Inside the fan duct of a firefighting robot, a central body must shroud the hydraulic fan motor and carry the whole fan drive, about 40 kg and 130 N m. Measured from its front edge, seven guide vanes that hold it in the duct meet its outside from 160 to about 350 mm, behind which their curved ends stand up to 7 mm off it as far as 390 mm, and a round mounting plate of 280 mm diameter closes its rear at 400 mm. A removable cap with a bore of 281 mm slips 20 mm over the front; its four holes for M6 screws lie 10 mm behind the front edge, at 45° to the horizontal. Two 25 mm oil hoses with larger end nuts enter 50 mm from the front, 17° above the horizontal on either side. A drain hose and a sensor lead enter from below at 120 mm. Smoky, wet air streams past; 40 are needed a year.

A plain cylinder suits both the airflow and the round plate behind it. It is cut flat from 3 mm stainless sheet with its holes in it, rolled and seam-welded, so it needs no special tool. Stainless steel stands the wet.

The outside is 280 mm, flush with the mounting plate, and leaves the cap 0.5 mm of play all round. The length is 400 mm. Torque hardly loads the wall: 130,000 / (2π × 138.5² × 3) = 0.4 MPa. The thickness serves welding and stiffness between the vanes.

Three 46 mm holes let the hoses through with their end nuts on, and leave room for grommets. Four 8.7 mm holes, 10 mm from the front edge, take M6 clinch nuts, so the cap can be screwed on from outside once the hoses are tight.

The model, in CadQuery:

```python
"""Nacelle. Z runs rearward along the duct's axis, with the front edge at z = 760; Y is up."""

import math
import cadquery as cq

WALL = 3
HOSE_ANGLES = (163, 17)
HOSE_GROMMET = 46
NACELLE_R = 140
NACELLE_S = (760, 1160)
CAP_LAP = 20
CAP_ANGLES = range(45, 360, 90)
FAN_PORT_S = 810
CLINCH_HOLE = {4: 5.4, 5: 6.4, 6: 8.7}


def sin(degrees):
    return math.sin(math.radians(degrees))


def cos(degrees):
    return math.cos(math.radians(degrees))


def radial(angle, radius, s):
    return cq.Vector(radius * cos(angle), radius * sin(angle), s)


LOOM_S = 880
CAP_SCREW_S = NACELLE_S[0] + CAP_LAP / 2
HOSE_HOLES = [*[(HOSE_GROMMET, angle, FAN_PORT_S) for angle in HOSE_ANGLES], (HOSE_GROMMET, 270, LOOM_S)]
NACELLE_HOLES = [*HOSE_HOLES, *[(CLINCH_HOLE[6], angle, CAP_SCREW_S) for angle in CAP_ANGLES]]


def rolled_shell(radius, start, end, t=WALL):
    return cq.Workplane("XY", origin=(0, 0, start)).circle(radius).circle(radius - t).extrude(end - start)


def radial_hole(d, angle, radius, s):
    plane = cq.Plane(origin=radial(angle, radius - 10, s), xDir=(0, 0, 1), normal=radial(angle, 1, 0))
    return cq.Workplane(plane).circle(d / 2).extrude(12)


part = rolled_shell(NACELLE_R, *NACELLE_S)
for d, angle, s in NACELLE_HOLES:
    part = part.cut(radial_hole(d, angle, NACELLE_R, s))

result = part
```
